A hamster's running wheel turns on this fixed axle, which sticks out of the front wall of a plastic platform. Distances are from the wall's outer face.

- Wall: 2 mm thick, with an upright slot 8 mm wide and 14 mm high. An air hole nearby is 8 × 11 mm, and the axle must not fit it.
- Wheel hub: 24 mm long and 11 mm across; bore 6.2 mm at its middle, 6.4 mm at its ends. Its inner end must stay at least 3 mm off the wall, with 0.5 to 1 mm of end play.
- The animal puts 2 N on the wheel, up to 64 mm beyond the hub's inner end.
- The wheel goes on and comes off by hand for washing; the axle stays in the wall and does not turn.
- 50,000 a year.

Acetal suits a snap fit that is also a bearing, and it runs without grease.

The two jobs are kept apart. The hub runs on an unsplit 6 mm journal, 15 mm long, with 0.2 mm of play. Beyond it a thinner, split 5.4 mm neck closes as the hub is pushed on. Its barbs then spread to 7.4 mm, wider than the bore's 6.4 mm mouth, and leave 0.6 mm of end play.

The journal is fluted to a 3.2 mm upright web, which avoids a thick lump and keeps its full height against the load: 2 × 64 / 16.6 = 8 MPa.

A 24 mm flange spreads the tilting load over the wall, and a shoulder holds the hub 3.5 mm off it. Behind the wall, two sprung wings catch the slot's sides. The wings' ends sit in the slot, 7.8 mm wide and 8 mm high, and stop rotation within a few degrees. A key 13.8 mm high is too tall for the air hole. The axle is moulded with its parting along the axis, so splits and wings draw straight.

CAD program (CadQuery, mm):

```python
"""Axle, with z pointing out from the wall's outer face and y up. From the platform's wall outward: flange, shoulder, journal, split neck and barbed tip; behind it an arrow-head anchor."""

import math

import cadquery as cq

WALL = 2
SPLIT = 1.8  # of a snap pin
SEAT_W = 8
SEAT_H = 14
HUB_FRONT = 16
HUB_BACK = 8
AXLE_D, JOURNAL_L, NECK_D = 6, 15, 5.4  # the hub runs on the unsplit journal, clear of the split neck
JOURNAL_WEB, JOURNAL_RING = 3.2, 2.5  # it is fluted at its sides, up to a full ring at its loaded end
AXLE_BARB, AXLE_TIP, END_PLAY = 1, 4, 0.6
AXLE_FLANGE_D, AXLE_FLANGE_T, SHOULDER_D, SHOULDER_Z = 24, 2.2, 9, 3.5
ANCHOR_L, ANCHOR_W, ANCHOR_T, ANCHOR_BARB, ANCHOR_PLAY = 15, 8, 1.2, 0.7, 0.1
DRAFT = 0.6


def slab(points, half):
    """An outline drawn out to one side of the parting plane, with draft."""
    return cq.Workplane("XZ").polyline(points).close().extrude(half, taper=DRAFT)


def snap_pin(d, length, barb, tip):
    """A split pin along z, with two barbs at its end; the split draws along y."""
    r = d / 2
    sections = [
        cq.Workplane("XY", origin=(0, 0, length + z)).ellipse(a, b).val()
        for z, a, b in ((0, r + barb, r), (tip / 2, r + barb - 0.4, r - 0.2), (tip, r - 0.7, r - 0.9))
    ]
    barbs = cq.Workplane(obj=cq.Solid.makeLoft(sections))
    split = (
        cq.Workplane("XZ", origin=(0, 0, length))
        .slot2D(2 * length - 0.4, SPLIT, 90)
        .extrude(d, taper=-DRAFT)
        .mirror("XZ", union=True)
    )
    return cq.Workplane("XY").circle(r).extrude(length).union(barbs).cut(split)


side, behind, t = SEAT_W / 2 - ANCHOR_PLAY, -WALL - ANCHOR_PLAY, ANCHOR_T

# flange and shoulder
profile = (
    cq.Sketch()
    .polygon([
        (0, 0), (SHOULDER_D / 2 + 1.5, 0), (AXLE_FLANGE_D / 2, 0.1), (AXLE_FLANGE_D / 2, AXLE_FLANGE_T - 0.3),
        (SHOULDER_D / 2, AXLE_FLANGE_T), (SHOULDER_D / 2, SHOULDER_Z), (0, SHOULDER_Z), (0, 0),
    ])
    .vertices(cq.selectors.NearestToPointSelector((AXLE_FLANGE_D / 2, AXLE_FLANGE_T - 0.3, 0)))
    .fillet(0.6)
)
flange = cq.Workplane("XZ").placeSketch(profile).revolve(360, (0, 0, 0), (0, 1, 0))

# fluted journal with its ring
journal_end = SHOULDER_Z + JOURNAL_L
journal = (
    cq.Workplane("XY", origin=(0, 0, SHOULDER_Z)).circle(AXLE_D / 2).extrude(JOURNAL_L)
    .intersect(cq.Workplane("XY", origin=(0, 0, SHOULDER_Z)).rect(JOURNAL_WEB, SHOULDER_D).extrude(JOURNAL_L))
    .union(cq.Workplane("XY", origin=(0, 0, SHOULDER_Z)).rect(NECK_D, JOURNAL_WEB / 2).extrude(JOURNAL_L))
    .union(cq.Workplane("XY", origin=(0, 0, journal_end - JOURNAL_RING)).circle(AXLE_D / 2).extrude(JOURNAL_RING))
)

pin = snap_pin(NECK_D, HUB_BACK + HUB_FRONT + END_PLAY - JOURNAL_L, AXLE_BARB, AXLE_TIP).translate((0, 0, journal_end))

# arrow-head anchor: a barbed head, hollowed between its two wings, on a central stem
half = ANCHOR_W / 2
foot, barb = 1.9 + t, side + ANCHOR_BARB
head = (
    cq.Sketch()
    .polygon([(-foot, -ANCHOR_L), (foot, -ANCHOR_L), (barb, -3), (barb, behind),
              (-barb, behind), (-barb, -3), (-foot, -ANCHOR_L)])
    .vertices("<Y")
    .fillet(1.5)
)
hollow = (
    cq.Workplane("XZ", origin=(0, -half, 0))
    .polyline([(-2.1, 2 - ANCHOR_L), (2.1, 2 - ANCHOR_L), (side - t + 0.5, -3), (side - t - 0.5, 0.8),
               (-(side - t - 0.5), 0.8), (-(side - t + 0.5), -3)])
    .close()
    .offset2D(half * math.tan(math.radians(DRAFT)), "intersection")
    .extrude(-half, taper=DRAFT)
)
anchor = (
    cq.Workplane("XZ")
    .placeSketch(head)
    .extrude(half, taper=DRAFT)
    .union(slab([(-side, -4), (side, -4), (side, -1.1), (-side, -1.1)], half))
    .cut(hollow)
    .union(slab([(-1, 1 - ANCHOR_L), (1, 1 - ANCHOR_L), (1, 0.5), (-1, 0.5)], half))
    .mirror("XZ", union=True)
)
key = slab([(-0.9, -4), (0.9, -4), (0.9, 0.5), (-0.9, 0.5)], SEAT_H / 2 - ANCHOR_PLAY).mirror("XZ", union=True)  # as high as the hole

result = flange.union(journal).union(pin).union(anchor).union(key)
```
